- One sheet of a 44 mm stator stack with twelve teeth, for a ten-pole motor at 3000 rpm.
- Rotor inside: 32.2 mm over its magnets, 32.5 mm over their wrap. The magnetic gap is 0.5 mm.
- Housing outside: aluminium, bore 56 H7, shrunk on. The fit must still hold at 105 °C.
- Each tooth takes 48 turns of 0.53 mm wire over a 0.25 mm liner. The winding needle needs a lane of 1.6 mm.
- The magnets send a mean of 0.64 T across the gap over each tooth's pitch.
- With a tooth at 90°: end insulators locate by three 1.5 mm pegs on a 52 mm circle at 30°, 150° and 270°. A 2 mm radial pin at 90° ends 26.8 mm from the axis.
- 1,760,000 sheets are needed a year.

The field turns over at 5 x 50 = 250 Hz, so the core must be thin, insulated sheet. At 1.76 million a year a progressive die is the only sensible tool. I take M400-50A, 0.5 mm thick, with an insulating coat on both sides; 88 sheets make 44 mm.

The pitch at the 33.2 mm bore is 8.7 mm, so a tooth 3.8 mm wide carries 0.64 x 8.7 / 3.8 = 1.5 T. The yoke takes half of a tooth's flux and is about 2.0 mm at its thinnest, just over half a tooth. The slots between are 7.8 mm deep, with a mouth of 2.2 mm that lets the needle through.

The outside is 56.1 mm. In the widest bore that is 0.07 mm tight, more than the 0.054 mm that aluminium gains on steel at 105 °C. Pin notch and peg holes lie behind teeth, where the iron is deepest. There are three notches, so that each phase has one.

The part in CadQuery (millimetres):

```python
"""Stator lamination."""

from math import atan2, cos, degrees, hypot, radians, sin
import cadquery as cq

TEETH = 12
SHEET_T = 0.5
TOOTH_PITCH = 360 / TEETH
STATOR_D, STATOR_BORE, STATOR_GRIP = 56, 33.2, 0.1  # the widest H7 bore keeps 0.016 of this grip at 105 C
RIM_NOTCHES, RIM_NOTCH_W, RIM_NOTCH_DEPTH = 3, 2.1, 1.2
TOOTH_W, SHOE_BACK, YOKE_FACE, SLOT_MOUTH, SLOT_R = 3.8, 17.4, 25.2, 2.2, 0.5
PEG_D = 1.5
PEG_AT = 26


def polar(r, angle):
    return r * cos(radians(angle)), r * sin(radians(angle))


def on_circle(d, count, start=0):
    return [polar(d / 2, start + 360 * k / count) for k in range(count)]


def prism(corners):
    """A sheet-thick prism through corners (x, y, radius)."""
    body = cq.Workplane("XY").polyline([c[:2] for c in corners]).close().extrude(SHEET_T)
    for x, y, radius in corners:
        body = body.edges(cq.selectors.NearestToPointSelector((x, y, SHEET_T / 2))).fillet(radius)
    return body


def both_sides(corners):
    """Corners above the x axis, and their mirror images."""
    return [*corners, *[(x, -y, radius) for x, y, radius in reversed(corners) if y]]


TOOTH_ANGLES = [90 + TOOTH_PITCH * k for k in range(TEETH)]
RIM_NOTCH_ANGLES = TOOTH_ANGLES[::TEETH // RIM_NOTCHES]
PEG_HOLES = on_circle(2 * PEG_AT, RIM_NOTCHES, -90)


def beside_slot(out, across):
    """A point of the tooth above the slot that lies on the x axis."""
    return polar(hypot(out, across), TOOTH_PITCH / 2 - degrees(atan2(across, out)))


def slot_corners():
    half = radians(TOOTH_PITCH / 2)
    tip = (SHOE_BACK - SLOT_MOUTH / 2 * sin(half)) / cos(half)
    return both_sides([(STATOR_BORE / 2 - 1, SLOT_MOUTH / 2, 0.3), (tip, SLOT_MOUTH / 2, 0.3), (*beside_slot(SHOE_BACK, TOOTH_W / 2), SLOT_R),
                       (*beside_slot(YOKE_FACE, TOOTH_W / 2), SLOT_R), (YOKE_FACE / cos(half), 0, SLOT_R)])


def rim_notch_corners():
    """The notch that the stator pin stands in, on the x axis; each phase has one behind a tooth."""
    return both_sides([(STATOR_D / 2 + out, RIM_NOTCH_W / 2, 0.3) for out in (-RIM_NOTCH_DEPTH, 0.5)])


slot, rim_notch = prism(slot_corners()), prism(rim_notch_corners())

lamination = (
    cq.Workplane("XY")
    .circle((STATOR_D + STATOR_GRIP) / 2)
    .circle(STATOR_BORE / 2)
    .pushPoints(PEG_HOLES)
    .circle(PEG_D / 2)
    .extrude(SHEET_T)
)
for angle in TOOTH_ANGLES:
    lamination = lamination.cut(slot.rotate((0, 0, 0), (0, 0, 1), angle + TOOTH_PITCH / 2))
for angle in RIM_NOTCH_ANGLES:
    lamination = lamination.cut(rim_notch.rotate((0, 0, 0), (0, 0, 1), angle))

result = lamination
```
